The top of an alumina tube in an ultra-high-vacuum feedthrough has to be shut, vacuum-tight, by a part that also carries a Kovar ferrule with a 3.2 mm shank, 3.7 mm long, under a flat 6.5 mm crown. Taking the tube's top face as zero, the tube is 7 mm across with a chamfer 0.3 mm wide and 0.52 mm high, has a well 4 mm across and 2.5 mm deep that the shank may enter but not bottom in, and is held by an earthed metal lip at 11.2 mm below. The part is live at 1,000 V DC with an equal neighbour 9.72 mm away and an earthed post, 12.7 mm across, whose axis is 12.7 mm from its own. It bears 1.5 bar from inside on test, the air from outside in use and 10 N through the ferrule, is baked at 400 °C, and is needed 8,000 times a year.

A thin metal cup outside the ceramic compresses it slightly on cooling, which alumina bears well. Kovar follows alumina's expansion closely, and drawing from 0.35 mm strip suits a stepped cup at this number.

- **Skirt:** 7.14 mm inside, so 0.07 mm a side for the ceramic's coats and the filler, and 2.7 mm long. About 7.8 mm is left down to the earthed lip.
- **Step:** a 30° cone that seats on the tube's chamfer and sets the cap's height.
- **Waist:** 6.4 mm inside. It leaves 1.6 mm between ceramic and crown for a filler ring, and holds the shank's end about 0.8 mm above the well's floor.
- **Crown:** flat, pierced at 3.3 mm after drawing, for 0.05 mm a side round the shank. At 1.5 bar it sees about 1.24 × 0.15 × (3.2 / 0.35)² = 16 MPa; the 10 N adds at most 22 MPa.

The outside is 7.84 mm, which leaves 1.88 mm of air to the next cap and 2.43 mm to the earthed post.

The model, in OpenSCAD:

```openscad
// Cap. Shuts the top of the ceramic. Mouth up, as it is drawn; its skirt begins at z = 0.

$fn = 96;

GAP = 0.05;  // a side, round the ferrule's shank
CERAMIC_GAP = 0.07;  // a side, between ceramic and skirt; metallising and nickel take 0.03 of it
CERAMIC_D = 7;
CAP_WALL = 0.35;
SKIRT_R = CERAMIC_D / 2 + CERAMIC_GAP;  // inside
WAIST_R = 3.2;  // inside
STEP_ANGLE = 30;
STEP_RISE = (SKIRT_R - WAIST_R) / tan(STEP_ANGLE);
SKIRT_L = 2.7;  // above the step
CROWN_H = 2.6;  // below the step
SHANK_D = 3.2;
CAP_HOLE = SHANK_D + 2 * GAP;
eps = 0.01;
CAP_INSIDE = [
    [0, CAP_WALL - CROWN_H],
    [WAIST_R, CAP_WALL - CROWN_H],
    [WAIST_R, -STEP_RISE],
    [SKIRT_R, 0],
    [SKIRT_R, SKIRT_L + eps]
];
CAP_RADII = [2 * CAP_WALL, 3 * CAP_WALL, CAP_WALL];

// Points of the arc that rounds corner p, on the way from a to b
function fillet(a, p, b, r, steps = 16) =
    let (
        d = (p - a) / norm(p - a),
        e = (b - p) / norm(b - p),
        side = sign(cross(d, e)),
        turn = acos(d * e),
        centre = p - d * r * tan(turn / 2) + side * r * [-d[1], d[0]],
        start = atan2(d[1], d[0]) - side * 90
    )
    [for (i = [0 : steps])
        let (t = start + side * turn * i / steps)
        centre + r * [cos(t), sin(t)]];

module inside(points, radii) {
    last = len(points) - 1;
    polygon(concat(
        [points[0]],
        [for (i = [1 : last - 1])
            each fillet(points[i - 1], points[i], points[i + 1], radii[i - 1])],
        [points[last], [0, points[last][1]]]
    ));
}

module cup(points, radii, wall, hole) {
    rotate_extrude()
        intersection() {
            difference() {
                offset(delta = wall) inside(points, radii);
                inside(points, radii);
            }
            // From the hole outwards, up to the rim
            translate([hole / 2, -CROWN_H - 1])
                square([SKIRT_R + wall, CROWN_H + 1 + SKIRT_L]);
        }
}

cup(CAP_INSIDE, CAP_RADII, CAP_WALL, CAP_HOLE);
```
